Between the front and rear castings of a 40 mm square servo motor lies an 11 mm space, set by two steel dowels. This part closes it and lets the power cable out. The front casting's rear face is the datum.
- Dowels: 5 mm across, at two opposite corners on a 46 mm circle.
- At the other two corners, behind the M4 mounting screws, the castings are grooved, the front one to 19.7 mm from the axis.
- The winding's end, up to 33.3 mm across, is potted in liquid resin to 5.9 mm behind the datum.
- The rear casting has a 36 mm bore, with a seat 37.4 mm wide and 1.3 mm deep for a 35.5 × 1 O-ring.
- An earth screw with its lug stands 16.4 mm toward the cable side and 11.3 mm below the axis.
- The 6.3 mm cable runs forward, 25 mm from the axis, in a rubber grommet 8.4 mm across whose flat rim seals the cover. Six single wires, some at 200 V, reach it from inside, two of them with a 4.2 × 2.6 mm plug on their end.
- A cover for the exit, 19 × 12.6 mm, takes two 2.2 mm thread-forming screws.
- 4,000 a year.

Live wires cross this part, so it should insulate, and its outlet is too intricate to machine. I mould it in flame-retardant PBT with 30 % glass, then face it to the dowels' 11 mm. The dowels carry the clamping, so creep does no harm.

The front bore is a cup, 35.6 mm wide and 8.5 mm deep, which holds the liquid resin and is sealed to the front casting by it. The wires' window starts 6 mm behind the datum, just clear of the resin. At the rear a spigot 35.8 mm across and 2.5 mm long enters the next casting and squeezes the O-ring from 1 to 0.8 mm.

The outlet's pad is 19 mm long, longer than the ring, so it overhangs the rear casting by 8 mm with at least 0.1 mm of clearance. A pocket beside one dowel takes the earth lug. It is 8.5 mm deep, and the lug lies so close to the dowel that the pocket also opens into the dowel's hole. Open to its full depth, it would reach 2.6 mm beyond the resin there, and damp could creep round the dowel and past the O-ring. So from 5 mm depth on, clear of the earth screw's head, a wall 1 mm thick parts the pocket from the hole, and the resin covers the opening by 0.9 mm. Small cored holes thin the ring near its corners.

The model, in FreeCAD:

```python
"""Lead ring."""

import math
import FreeCAD as App
import Part
from FreeCAD import Vector

FRAME_L = 44.5
RING_L = 11
RING_X = FRAME_L
DRAFT = 0.6
SQUARE, RING_SQUARE, CORNER_R = 40.4, 39.9, 1.5  # the castings are 40 across at half their length
GROOVE_FLOOR, GROOVE_R, GROOVE_FLANK = 19.7, 3.4, 36  # corner grooves, at the rear end of each piece
MOUNT_ANGLES, TIE_ANGLES, CORNER_PCD = (135, 315), (45, 225), 46
LEAD_IN = 0.3
SPIGOT_D, SPIGOT_L, RING_BORE = 35.8, 2.5, 33.6
RING_CUP_D, RING_CUP_L = 35.6, 8.5  # the lead ring's wider front bore, which takes the resin
DOWEL_D = 5
DOWEL_BORE = 3.2
RING_CORE_D, RING_CORE_AT = 2.4, (10.3, 17.2)  # coring of the lead ring's corners
EARTH_AT = (-16.4, -11.3)
EARTH_POCKET_D = 5
DOWEL_WALL, DOWEL_WALL_Z = 1, 5  # parts the earth lug's pocket from the dowel's hole; it starts below the resin's top, at 5.9
OUTLET_Y = 25
POWER_OUTLET_X = RING_X
OUTLET_L = 19
OUTLET_W = 12.6
OUTLET_R = 4
OUTLET_WALL = 1.6
EAR_D = 6
EARS = ((13.5, 8.6), (4, -8.6))
SADDLE_D, SADDLE_L, OUTLET_DEPTH = 8, 4, 3.5
POCKET_SPAN, RING_WINDOW = (SADDLE_L, OUTLET_L - OUTLET_WALL), (6, 10)  # from the cable's end; the ring's window lies behind the resin
RING_OUTLET = (POWER_OUTLET_X - RING_X, RING_WINDOW, 11)


def lean(length):
    """What the draft takes off one side over this length."""
    return length * math.tan(math.radians(DRAFT))


def polar(radius, angle):
    return radius * math.cos(math.radians(angle)), radius * math.sin(math.radians(angle))


def rectangle(x0, y0, x1, y1):
    """The corners of a rectangle, anticlockwise from its low corner."""
    return [(x0, y0), (x1, y0), (x1, y1), (x0, y1)]


def outline(corners, radii, z, inset=0):
    """A convex polygon with rounded corners, moved in by inset on every side; radius 0 leaves a corner sharp."""
    count = len(corners)
    rounds = []
    for i in range(count):
        corner = Vector(*corners[i], z)
        before = (Vector(*corners[i - 1], z) - corner).normalize()
        after = (Vector(*corners[(i + 1) % count], z) - corner).normalize()
        inward = (before + after).normalize()
        half = before.getAngle(after) / 2
        corner = corner + inward * (inset / math.sin(half))
        radius = radii[i] - inset if radii[i] else 0
        tangent = radius / math.tan(half)
        rounds.append((corner + before * tangent, corner + inward * (radius / math.sin(half) - radius), corner + after * tangent))
    edges = []
    for i in range(count):
        start, middle, end = rounds[i]
        edges.append(Part.LineSegment(rounds[i - 1][2], start).toShape())
        if radii[i]:
            edges.append(Part.Arc(start, middle, end).toShape())
    return Part.Wire(edges)


def tapered(corners, radii, z, height, taper=DRAFT):
    """A drafted prism from z; it narrows away from z if the taper is positive."""
    inset = abs(height) * math.tan(math.radians(taper))
    return Part.makeLoft([outline(corners, radii, z), outline(corners, radii, z + height, inset)], True, True)


def half_section(points):
    """The section of a round piece, from (radius, z) points."""
    vectors = [Vector(r, 0, z) for r, z in points]
    return Part.Face(Part.makePolygon(vectors + vectors[:1]))


def corner_grooves(angles, z, floor=GROOVE_FLOOR):
    """The grooves that clear the screws at the body's corners."""
    flank, depth = math.radians(GROOVE_FLANK), 14
    apex = floor - GROOVE_R * (1 / math.cos(flank) - 1)
    corners = [(apex, 0), (apex + depth / 2, -depth / 2 / math.tan(flank)), (apex + depth, 0), (apex + depth / 2, depth / 2 / math.tan(flank))]
    groove = tapered(corners, (GROOVE_R, 0, 0, 0), z, -z)
    return [groove.rotated(Vector(0, 0, 0), Vector(0, 0, 1), angle) for angle in angles]


def ear_outline(along, across, depth):
    """One screw ear of an outlet's pad, at this depth below the pad's face."""
    r = EAR_D / 2 + lean(depth)
    a, b = Vector(along - r, 0, -depth), Vector(along - r, across, -depth)
    c, d = Vector(along + r, across, -depth), Vector(along + r, 0, -depth)
    tip = Vector(along, across + math.copysign(r, across), -depth)
    return Part.Wire([
        Part.LineSegment(a, b).toShape(),
        Part.Arc(b, tip, c).toShape(),
        Part.LineSegment(c, d).toShape(),
        Part.LineSegment(d, a).toShape(),
    ])


def outlet_pocket(span, depth):
    """The room for the wires behind the grommet."""
    length = span[1] - span[0]
    width = OUTLET_W - 2 * OUTLET_WALL
    radius = min(OUTLET_R - OUTLET_WALL, length / 4)
    return tapered(rectangle(span[0], -width / 2, span[1], width / 2), (0, radius, radius, 0), 0, -depth)


def outlet_plane(z):
    """The face of an outlet's pad, on the piece's -x side, with the cable's end at z."""
    return App.Placement(Vector(-OUTLET_Y, 0, z), App.Rotation(Vector(0, 1, 0), -90))


def outlet_pad(z, depth):
    """An outlet's pad, solid, from its face down into the piece."""
    pad = tapered(rectangle(-1, -OUTLET_W / 2, OUTLET_L, OUTLET_W / 2), (0, OUTLET_R, OUTLET_R, 0), 0, -depth, -DRAFT)
    # the cable's end has no draft
    pad = pad.cut(Part.makeBox(3, OUTLET_W + 4, depth + 2, Vector(-3, -OUTLET_W / 2 - 2, -depth - 1)))
    ears = [Part.makeLoft([ear_outline(along, across, 0), ear_outline(along, across, depth)], True, True) for along, across in EARS]
    pad = pad.multiFuse(ears).removeSplitter()
    return pad.transformed(outlet_plane(z).toMatrix())


def outlet_hollow(z, window, depth):
    """An outlet's saddle, wire pocket, window and two screw pilots."""
    hollow = [
        outlet_pocket(POCKET_SPAN, OUTLET_DEPTH),
        outlet_pocket(window, depth),
        Part.makeCylinder(SADDLE_D / 2, SADDLE_L + 2, Vector(-1, 0, 0), Vector(1, 0, 0)),
    ]
    for along, across in EARS:
        hollow.append(Part.makeCylinder(0.9, 5, Vector(along, across, -5)))  # pilots for 2.2 thread-forming screws
    return [tool.transformed(outlet_plane(z).toMatrix()) for tool in hollow]


RING_CORES = [place for u, v in (RING_CORE_AT, RING_CORE_AT[::-1]) for a in (-1, 1) for b in (-1, 1)
              if math.dist(place := (a * u, b * v), EARTH_AT) > EARTH_POCKET_D]


def earth_pocket():
    """The room for the earth lug and its core, from the dowel beside it to the outlet's window, less the wall round the dowel's hole."""
    x, y = polar(CORNER_PCD / 2, TIE_ANGLES[1])
    x0, y0 = EARTH_AT[0] - EARTH_POCKET_D / 2, EARTH_AT[1] - EARTH_POCKET_D / 2
    pocket = tapered(rectangle(x0, y0, x0 + 9, y0 + 11), [EARTH_POCKET_D / 2 - 0.5] * 4, 0, RING_CUP_L)
    passage = tapered(rectangle(x - DOWEL_BORE / 2, y, x + DOWEL_BORE / 2, y + DOWEL_D), [0] * 4, 0, RING_CUP_L)
    wall_r = DOWEL_D / 2 + 0.05 + lean(RING_L) + DOWEL_WALL
    wall = Part.makeCone(wall_r, wall_r + lean(RING_CUP_L), RING_CUP_L, Vector(x, y, DOWEL_WALL_Z))
    return pocket.fuse(passage).removeSplitter().cut(wall)


def overhang_relief(top=OUTLET_L + 1):
    """The room that the lead ring's pad leaves for the rear casting under it."""
    half = (SQUARE + 0.2) / 2
    return tapered(rectangle(-half, -half, half, half), [0] * 4, RING_L, top - RING_L, -DRAFT)


half = RING_SQUARE / 2
ring = tapered(rectangle(-half, -half, half, half), [CORNER_R] * 4, 0, RING_L)
for groove in corner_grooves(MOUNT_ANGLES, RING_L):
    ring = ring.cut(groove)
ring = ring.fuse(outlet_pad(0, OUTLET_Y - RING_SQUARE / 2 + 0.5)).removeSplitter()
ring = ring.cut(overhang_relief()).removeSplitter()

spigot = [(0, 0), (SPIGOT_D / 2, 0), (SPIGOT_D / 2 - lean(SPIGOT_L), SPIGOT_L - LEAD_IN), (SPIGOT_D / 2 - LEAD_IN, SPIGOT_L), (0, SPIGOT_L)]
section = half_section([(r, RING_L + z) for r, z in spigot])
ring = ring.fuse(section.revolve(Vector(0, 0, 0), Vector(0, 0, 1), 360)).removeSplitter()
ring = ring.cut(Part.makeCone(RING_BORE / 2, RING_BORE / 2 - lean(RING_L + SPIGOT_L), RING_L + SPIGOT_L))
ring = ring.cut(Part.makeCone(RING_CUP_D / 2, RING_CUP_D / 2 - lean(RING_CUP_L), RING_CUP_L))
ring = ring.cut(earth_pocket())

for angle in TIE_ANGLES:
    x, y = polar(CORNER_PCD / 2, angle)
    ring = ring.cut(Part.makeCone(DOWEL_D / 2 + 0.05 + lean(RING_L), DOWEL_D / 2 + 0.05, RING_L, Vector(x, y, 0)))
for x, y in RING_CORES:
    ring = ring.cut(Part.makeCone(RING_CORE_D / 2, RING_CORE_D / 2 - lean(RING_L), RING_L, Vector(x, y, 0)))
for tool in outlet_hollow(*RING_OUTLET):
    ring = ring.cut(tool)

result = ring.removeSplitter()
Part.show(result)
```
